Two of these, one turned over, are the legs of a metalworker's divider; each swings 31° out from the centre plane. Measure x from the pivot axis toward the point and y outward from the centre plane, in mm. The leg rocks on a 4.47 diameter waist in a groove 2.83 wide, and its sharp point meets the other at x = 150, y = 0. A 0.8 thick spring strip, with a 2.85 slot that straddles the leg, bears at x = -1.5, y = 6.4, pushing toward the centre plane with 90 N closed and 35 N open. It arrives from the grip side at 65° to the leg's length, and at just over 100° when open. A 2.9 pin swivels in the leg at x = 40, y = 4. The spring leaves 8 each side of the plane. Scribing steel puts 10 N on the point, along the divider's axis. The shop is damp; 40,000 are needed a year.

The point must scratch steel and the pivot must not wear, so I blank the leg from C45 strip, harden it to 50–55 HRC, grind it and chrome it with seat and point masked. At 2.8 mm thick it has 0.03 mm of play in the groove.

The 4.5 mm seat is relieved in the middle. The spring's push turns 31° relative to the leg and always falls between the two remaining lands, which set the leg square. The notch has a 0.55 mm floor radius that takes both edges of the strip's end, and walls at 60° and 105°, just outside the strip's range. Past the pivot the inner edge slopes at 30°, so the two horns stay about 0.9 mm apart at full swing.

A width of 7 mm leaves 2 mm each side of the 3 mm reamed hole, where scribing bends the leg to only 25 MPa. The last 70 mm taper to half of a 30° cone, so the closed points form one.

The part in CadQuery (millimetres):

```python
"""Leg."""

from math import cos, radians, sin, tan
import cadquery as cq

SIZE, LEG_W = 150, 7
LEG_T = 2.8
LEG_GAP, GAP_FROM, GAP_TO = 1, 77, 95  # the gap between the closed legs, and where it narrows and shuts
TAPER_FROM, TAPER_ANGLE, TAPER_BLEND = 80, 5, 150
POINT_ANGLE, POINT_R = 15, 0.05  # the two points are the halves of one cone
HORN_L, HORN_TIP, HORN_ANGLE, HORN_R = 10, 1, 30, 0.4
NOTCH_X, NOTCH_Y, NOTCH_R = 1.5, 6.4, 0.55
NOTCH_WALLS = 60, 105  # the wall toward the horn still hooks the bow when the legs are wide open
SEAT_D, POST_HOLE = 4.5, 3
RELIEF_D, RELIEF_AT, RELIEF_ANGLE = 3, 1.15, 106  # the seat bears on two lands, so that the bow sets the leg square
EDGE_Y = LEG_GAP / 2 + LEG_W
POST_X, POST_Y = -40, EDGE_Y - LEG_W / 2
TAPER_END_W = EDGE_Y - (SIZE - TAPER_FROM) * tan(radians(TAPER_ANGLE))


def polar(radius, angle):
    return cq.Vector(radius * cos(radians(angle)), radius * sin(radians(angle)))


def leg_outline(seat_d=SEAT_D):
    """The pivot is the origin, the point is toward -x (the brief's x runs the other way), and the outer edge is toward +y."""
    vee_x = HORN_L - (LEG_W - HORN_TIP) / tan(radians(HORN_ANGLE))
    points = [(-SIZE, 0), (-GAP_TO, 0), (-GAP_FROM, LEG_GAP / 2), (vee_x, LEG_GAP / 2), (HORN_L, EDGE_Y - HORN_TIP),
              (HORN_L, EDGE_Y), (-TAPER_FROM, EDGE_Y), (-SIZE, TAPER_END_W)]
    return (
        cq.Sketch()
        .polygon(points + points[:1])
        .vertices(cq.selectors.NearestToPointSelector((-TAPER_FROM, EDGE_Y, 0)))
        .fillet(TAPER_BLEND)
        .reset()
        .vertices(">X")
        .fillet(HORN_R)
        .reset()
        .circle(seat_d / 2, mode="s")
        .push([polar(RELIEF_AT, RELIEF_ANGLE).toTuple()[:2]])
        .circle(RELIEF_D / 2, mode="s")
        .reset()
    )


# the notch is a vee with a round floor, in which the bow's end rocks
notch = cq.Vector(NOTCH_X, NOTCH_Y)
horn_wall, back_wall = NOTCH_WALLS
floor_start = notch + polar(NOTCH_R, back_wall + 90)
floor_mid = notch + polar(NOTCH_R, (horn_wall + back_wall) / 2 + 180)
floor_end = notch + polar(NOTCH_R, horn_wall - 90)
notch_cut = (
    cq.Workplane("XY")
    .moveTo(floor_start.x, floor_start.y)
    .threePointArc((floor_mid.x, floor_mid.y), (floor_end.x, floor_end.y))
    .polarLine(LEG_W, horn_wall)
    .lineTo(*(floor_start + polar(LEG_W, back_wall)).toTuple()[:2])
    .close()
    .extrude(LEG_T, both=True)
)

post_hole = cq.Workplane("XY").moveTo(POST_X, POST_Y).circle(POST_HOLE / 2).extrude(LEG_T, both=True)

# what is cut away round the point
point_cut = (
    cq.Workplane("XY")
    .polyline([
        (-SIZE, POINT_R),
        (-SIZE + LEG_W / tan(radians(POINT_ANGLE)), POINT_R + LEG_W),
        (-SIZE, POINT_R + LEG_W),
    ])
    .close()
    .revolve(360, (0, 0, 0), (1, 0, 0))
)

leg = (
    cq.Workplane("XY")
    .placeSketch(leg_outline())
    .extrude(LEG_T / 2, both=True)
    .cut(notch_cut)
    .cut(post_hole)
    .cut(point_cut)
)

result = leg
```
